A hoist motor's brake wheel slides on a splined shaft, and this piece ties the two together lengthwise: a 607 N spring pulls the shaft inward to set the brake, and the motor pushes it 1.5 mm outward to release it. The wheel's hub is 60 mm across and has four M6 holes, 18 mm deep, on a 46 mm circle; the shaft's M24 x 1.5 end stands 18 mm out of it, and a fixed cowl is 23 mm from the hub's face. As the lining wears, a fitter must be able to move the wheel up to 10 mm along the shaft, in steps finer than 0.5 mm, and nothing may work loose at 1380 rpm. The yearly number is 2000.

A threaded ring gives the fine adjustment, and screws into the hub make it pull as well as push. I turn it from C45 bar to the hub's 60 mm, 14 mm thick, and drill four 6.6 mm holes on the 46 mm circle. The holes line up every quarter turn, so the wheel can be set in steps of 0.375 mm. The same four screws lock the thread. With washers and 4 mm heads the stack is 19 mm high, which leaves 2.5 mm to the cowl when the brake is released. The spring's 607 N puts less than 2 MPa of shear on the thread, so the thickness serves a square seat and a steady grip more than strength.

CAD program (FreeCAD, mm):

```python
"""Hoist adjusting nut."""

import math

import FreeCAD as App
import Part
from FreeCAD import Vector

CLEARANCE = {4: 4.5, 5: 5.5, 6: 6.6, 8: 9}

hub_d = 60
thread = (24, 1.5)
nut_t = 14
lock_r = 23
lock_d = 6
edge = 0.8

DIAGONALS = (45, 135, 225, 315)


def polar(r, angle):
    return Vector(r * math.cos(math.radians(angle)), r * math.sin(math.radians(angle)), 0)


def bore(d, start, end, at=Vector(0, 0, 0)):
    return Part.makeCylinder(d / 2, end - start, at + Vector(0, 0, start))


part = Part.makeCylinder(hub_d / 2, nut_t)
part = part.makeChamfer(edge, [e for e in part.Edges if isinstance(e.Curve, Part.Circle)])

holes = [bore(thread[0], 0, nut_t)]
holes += [bore(CLEARANCE[lock_d], 0, nut_t, polar(lock_r, angle)) for angle in DIAGONALS]

result = part.cut(holes)
Part.show(result)
```
